A robot checks that its pipetting tool is at home by sensing a small mark that rises and falls with the plunger drive. This is that mark.

It stands upright in the bronze drive nut, 6.4 mm off the axis. With the nut's top face as datum, the mark must reach 13.5 mm up. The nut's wing there is 3.9 mm wide and 4.2 mm thick; its hole will be drilled to suit and may be 3.5 mm deep.

On its way up the mark passes a notch 2.2 mm wide in the bearing carrier and, beside it, a Ø11 bearing on the axis, without touching either. It moves 24.8 mm at up to 15 mm/s and carries no load beyond a chance touch. It must not work loose in 121 °C steam. We need 1,000 a year.

Height is what the robot reads, so the length must be right without any adjusting. The pin is 17 mm long: 13.5 above the nut and 3.5 in it. Its lower end seats on the floor of the hole, which sets the height.

I choose Ø1.5. In the 2.2 mm notch that leaves 0.35 mm a side, with 0.15 mm to the bearing, and in the 3.9 mm wing it leaves 1.2 mm of bronze on each side. It is also a stock size of bright bar, so the outside needs no turning.

The material is 303 stainless steel, for steam. The lower end is knurled and pressed in, which needs no adhesive that heat could soften. A small chamfer starts it in the hole. The top is rounded with 0.6 mm, so that it slips into the notch without catching.

The part in CadQuery (millimetres):

```python
"""Position pin, drawn upside down: z = 0 is the nut's top face, the rounded top lies at z = -13.5 and the end in the hole at z = 3.5."""

import cadquery as cq

LEAD_IN = 0.3  # height of the chamfer on the lower end
MOUTH = 0.2  # width of that chamfer, off the radius
PIN_D = 1.5
PIN_L = 13.5
PIN_R = 0.6
PIN_STUD = 3.5

pin = (
    cq.Workplane("XZ")
    .moveTo(0, -PIN_L)
    .lineTo(PIN_D / 2 - PIN_R, -PIN_L)
    .tangentArcPoint((PIN_R, PIN_R), relative=True)
    .lineTo(PIN_D / 2, PIN_STUD - LEAD_IN)
    .lineTo(PIN_D / 2 - MOUTH, PIN_STUD)
    .lineTo(0, PIN_STUD)
    .close()
    .revolve(360, (0, 0), (0, 1))
)

result = pin
```
